A sharpener's stone shaft runs in two bronze bushes, 16 mm across and 13 mm long in the body. Each lies in a half-round saddle on a plastic tower, and this part holds it down and keeps it from turning. From the bush's axis, the tower's top is 0.4 mm lower; it measures 18 mm along the axis and 54 mm across, with holes for 4.2 mm tapping screws 17.5 mm either side. Belt and blade push one bush sideways with up to about 95 N, and lift the other with up to about 25 N. Spray may reach it. Two go in each machine, 40,000 a year.

The saddle bears most of the sideways push, and the lift is small, so a strip of mild steel, 1.5 mm thick and 12 mm wide, is enough. It is formed in a progressive die and zinc plated against damp.

The middle arches over the bush at its own 8 mm radius. The feet's undersides lie level with the bush's axis, 0.4 mm above the tower; tightening the screws uses up that gap, and so squeezes the bush whatever the moulding's scatter within it.

The arch comes down at 50 degrees to bends with a 1.5 mm inner radius, one thickness. The 4.5 mm holes, 35 mm apart, start over 3 mm beyond the bends, so they stay round and the 8 mm screw heads sit flat. The strip is 48 mm long, inside the tower's 54 mm.

The model, in FreeCAD:

```python
"""Bearing strap. Arches over a bush whose axis is the y axis."""

import math
import FreeCAD as App
import Part
from FreeCAD import Vector

BUSH_D = 16
STRAP_T, STRAP_W, STRAP_LONG, STRAP_HOLES, STRAP_HOLE, STRAP_ANGLE = 1.5, 12, 48, 35, 4.5, 50
STRAP_KNEE = (BUSH_D + STRAP_T * (1 - math.cos(math.radians(STRAP_ANGLE)))) / 2 / math.sin(math.radians(STRAP_ANGLE))


def tan(degrees):
    return math.tan(math.radians(degrees))


# Sharp corners of the underside and the top, either side of the strap's middle line
miter = STRAP_T / 2 * tan(STRAP_ANGLE / 2)
knee_under, knee_top = STRAP_KNEE - miter, STRAP_KNEE + miter
peak_under = knee_under * tan(STRAP_ANGLE)
peak_top = STRAP_T + knee_top * tan(STRAP_ANGLE)

under = [(STRAP_LONG / 2, 0), (knee_under, 0), (0, peak_under), (-knee_under, 0), (-STRAP_LONG / 2, 0)]
top = [(-STRAP_LONG / 2, STRAP_T), (-knee_top, STRAP_T), (0, peak_top), (knee_top, STRAP_T), (STRAP_LONG / 2, STRAP_T)]

points = [Vector(x, -STRAP_W / 2, z) for x, z in under + top]
profile = Part.Face(Part.makePolygon(points + points[:1]))
strap = profile.extrude(Vector(0, STRAP_W, 0))

# Bends: x, z, radius
bends = [
    (0, peak_top, BUSH_D / 2 + STRAP_T),
    (0, peak_under, BUSH_D / 2),
    (knee_top, STRAP_T, STRAP_T),
    (-knee_top, STRAP_T, STRAP_T),
    (knee_under, 0, 2 * STRAP_T),
    (-knee_under, 0, 2 * STRAP_T),
]
for x, z, radius in bends:
    corner = Vector(x, 0, z)
    edge = min(strap.Edges, key=lambda e: e.CenterOfMass.distanceToPoint(corner))
    strap = strap.makeFillet(radius, [edge])

for x in (-STRAP_HOLES / 2, STRAP_HOLES / 2):
    strap = strap.cut(Part.makeCylinder(STRAP_HOLE / 2, STRAP_T, Vector(x, 0, 0)))

result = strap
Part.show(result)
```
